- Face and crown of a life-size robot head, at most 270 mm wide and 300 mm deep and high. It only covers; the frame inside carries the load.
- Datum: the mouth's centre. The mouth axis rises 8° toward the back.
- A 36 mm tube comes out along this axis.
- Fixing: a 6 mm flange, front face 34 mm behind the datum along the axis, with M4 clearance holes 47 mm left and right and 24 mm above it. Screws come from behind.
- Behind the flange sits a box 82 mm wide, from 24 mm below to 78 mm above the axis. Its door, of the same outline, is drawn out backward for service through an opening that a separate cover closes.
- Neck: a sleeve of 100 mm diameter, centred 125 mm behind the datum, ending 24 mm below it; it moves with the head.
- A 9.7 mm microphone listens at the top, 85 mm behind and 207 mm up.
- Eyes, ears and trim are bonded on later. Six a year.

A face is curved all over, and six a year do not pay for a mould. So the shell is printed in PA12 with a 3 mm wall, filled and painted. It measures 242 mm wide, about 265 deep and 261 high.

No screw may show on the face. Two 11 mm bosses therefore grow from the inside of the skin back to the flange. Each has a 5 mm hole, 9 mm deep, for a melted-in M4 insert, and the screws come from behind.

The opening at the back is 124 mm wide and reaches 137 mm above the mouth, so the 82 mm door and the fingers that hold it pass. It is cut 0.2 mm larger than its line for the cover's joint.

The mouth hole is 39 mm for the 36 mm tube, and the neck hole 100.8 mm for a sleeve that does not move against it. A 9.9 mm hole in the crown seats the microphone. A shallow groove, 1.3 mm deep, draws the brow.

CAD program (CadQuery, mm):

```python
"""Head shell. x runs backward from the neck's axis, y to the robot's right and z up from the deck under its feet; the brief's datum, the mouth's centre, lies at MOUTH_AT."""

from math import cos, hypot, pi, radians, sin
import cadquery as cq

Z = cq.Vector(0, 0, 1)
LEFT, RIGHT = -1, 1
SIDES = (LEFT, RIGHT)
WALL = 3
NECK_R = 50
HEAD_ROWS = [(1638, -62, 54, -53, 53, 2), (1650, -92, 73, -68, 68, 2.1), (1666, -111, 93, -81, 81, 2.1), (1690, -122, 114, -98, 98, 2.1), (1720, -126, 132, -111, 111, 2.1), (1755, -123, 143, -119, 119, 2.1),
             (1790, -116, 143, -121, 121, 2.1), (1825, -104, 134, -114, 114, 2.1), (1855, -87, 120, -98, 98, 2.1), (1878, -66, 98, -74, 74, 2.1), (1892, -42, 72, -48, 48, 2), (1899, -14, 42, -22, 22, 2)]
HEAD_SEAM = [(0, 1600), (0, 1655), (52, 1715), (150, 1850)]
SKULL_COVER = (62, 1815)  # half width and top
MICROPHONE = (-40, 0, 1885)
MOUTH_AT = (-125, 0, 1678)
MOUTH_RISE = 8
FITTING_D = 36
FLANGE_X = 34
FLANGE_T = 6
FACE_SCREW = (47, 24)


def even(rows, count):
    """Rows at even steps, on curves that pass through the given ones and never overshoot them."""
    steps = [hypot(b[0] - a[0], max(abs(v - u) for u, v in zip(a[1:5], b[1:5]))) for a, b in zip(rows, rows[1:])]
    rates = [[(v - u) / h for u, v in zip(a, b)] for a, b, h in zip(rows, rows[1:], steps)]
    slopes = [rates[0], *([2 * p * q / (p + q) if p * q > 0 else 0 for p, q in zip(a, b)] for a, b in zip(rates, rates[1:])), rates[-1]]
    out = []
    for i in range(count):
        s, k = i * sum(steps) / (count - 1), 0
        while k < len(steps) - 1 and s > steps[k]:
            s, k = s - steps[k], k + 1
        t, h = s / steps[k], steps[k]
        out.append([(1 + 2 * t) * (1 - t) ** 2 * a + t * (1 - t) ** 2 * h * p + t * t * (3 - 2 * t) * b + t * t * (t - 1) * h * q for a, b, p, q in zip(rows[k], rows[k + 1], slopes[k], slopes[k + 1])])
    return out


def section(a0, a1, b0, b1, n, count=24):
    """Points round a superellipse."""
    turns = [2 * pi * k / count for k in range(count)]
    reach = [(abs(cos(t)) ** n + abs(sin(t)) ** n) ** (-1 / n) for t in turns]
    return [((a0 + a1) / 2 + (a1 - a0) / 2 * r * cos(t), (b0 + b1) / 2 + (b1 - b0) / 2 * r * sin(t)) for t, r in zip(turns, reach)]


def skin(rows, wall=0, count=22):
    """A smooth solid through the rows; with wall, the same so much further in."""
    grid = [[cq.Vector(a, b, r[0]) for a, b in section(*r[1:])] for r in even(rows, count)]
    wires = []
    for i, ring in enumerate(grid):
        middle, normals = sum(ring, cq.Vector()) * (1 / len(ring)), []
        for k, p in enumerate(ring):
            normal = (ring[(k + 1) % len(ring)] - ring[k - 1]).cross(grid[min(i + 1, count - 1)][k] - grid[max(i - 1, 0)][k]).normalized()
            normals.append(normal if normal.dot(p - middle) > 0 else normal * -1)
        rise = sum(v.z for v in normals) / len(ring)
        flat = [cq.Vector(v.x, v.y, 0) for v in normals]
        points = [p - Z * (wall * rise) - f * (wall * (1 - rise * v.z) / f.dot(f)) for p, v, f in zip(ring, normals, flat)]
        edge = cq.Edge.makeSpline(points, periodic=True, parameters=list(range(len(ring) + 1)))
        wires.append(cq.Wire.assembleEdges([edge]))
    return cq.Workplane(obj=cq.Solid.makeLoft(wires))


# the mouth's plane: x to the robot's right, y up, normal into the head
MOUTH = cq.Plane(origin=MOUTH_AT, xDir=(0, 1, 0), normal=(cos(radians(MOUTH_RISE)), 0, sin(radians(MOUTH_RISE))))
FACE_AT = [(s * FACE_SCREW[0], FACE_SCREW[1]) for s in SIDES]


def head_skin(wall=0):
    return skin(HEAD_ROWS, wall)


def skull_side(gap):
    half, top = SKULL_COVER
    side = (
        cq.Workplane("XZ")
        .polyline([(x + gap, z - gap) for x, z in HEAD_SEAM] + [(200, 1850), (200, 1600)])
        .close()
        .extrude(150, both=True)
    )
    cover = (
        cq.Workplane("YZ", origin=(-10, 0, 0))
        .polyline([(half - gap, 1590), (half - gap, top - gap), (gap - half, top - gap), (gap - half, 1590)])
        .close()
        .extrude(220)
        .edges("|X and >Z")
        .fillet(25 - gap)
    )
    return side.intersect(cover)


def arch(foot, shoulder, crown, shoulder_r, start, end):
    """A brow's outline, drawn out along x."""
    return (
        cq.Workplane("YZ", origin=(start, 0, 0))
        .polyline([foot, shoulder, (0, crown), (-shoulder[0], shoulder[1]), (-foot[0], foot[1])])
        .close()
        .extrude(end - start)
        .edges("|X").edges(">>Z[-2]").fillet(shoulder_r)
        .edges("|X").edges(">Z").fillet(200)
    )


def head():
    ridge = arch((84, 1752), (80, 1846), 1853, 62, -150, -20).cut(arch((83, 1745), (75, 1840), 1847, 58, -160, -10))
    neck = cq.Workplane("XY", origin=(0, 0, 1600)).circle(NECK_R + 0.4).extrude(60)
    mouth = cq.Workplane(MOUTH).workplane(offset=-30).circle((FITTING_D + 3) / 2).extrude(70)
    return head_skin().cut(ridge.cut(head_skin(1.3))).cut(head_skin(WALL)).cut(neck).cut(mouth)


bosses = (
    cq.Workplane(MOUTH)
    .workplane(offset=FLANGE_X + FLANGE_T - 50)
    .pushPoints(FACE_AT)
    .circle(11 / 2)
    .extrude(50 - FLANGE_T)
    .intersect(head_skin(1.5))
)
screw_holes = cq.Workplane(MOUTH).workplane(offset=FLANGE_X - 9).pushPoints(FACE_AT).circle(5 / 2).extrude(9)
microphone = cq.Workplane("XY", origin=MICROPHONE).circle(9.9 / 2).extrude(20, both=True)  # the microphone's seat

result = head().cut(skull_side(-0.2)).union(bosses).cut(screw_holes).cut(microphone)
```
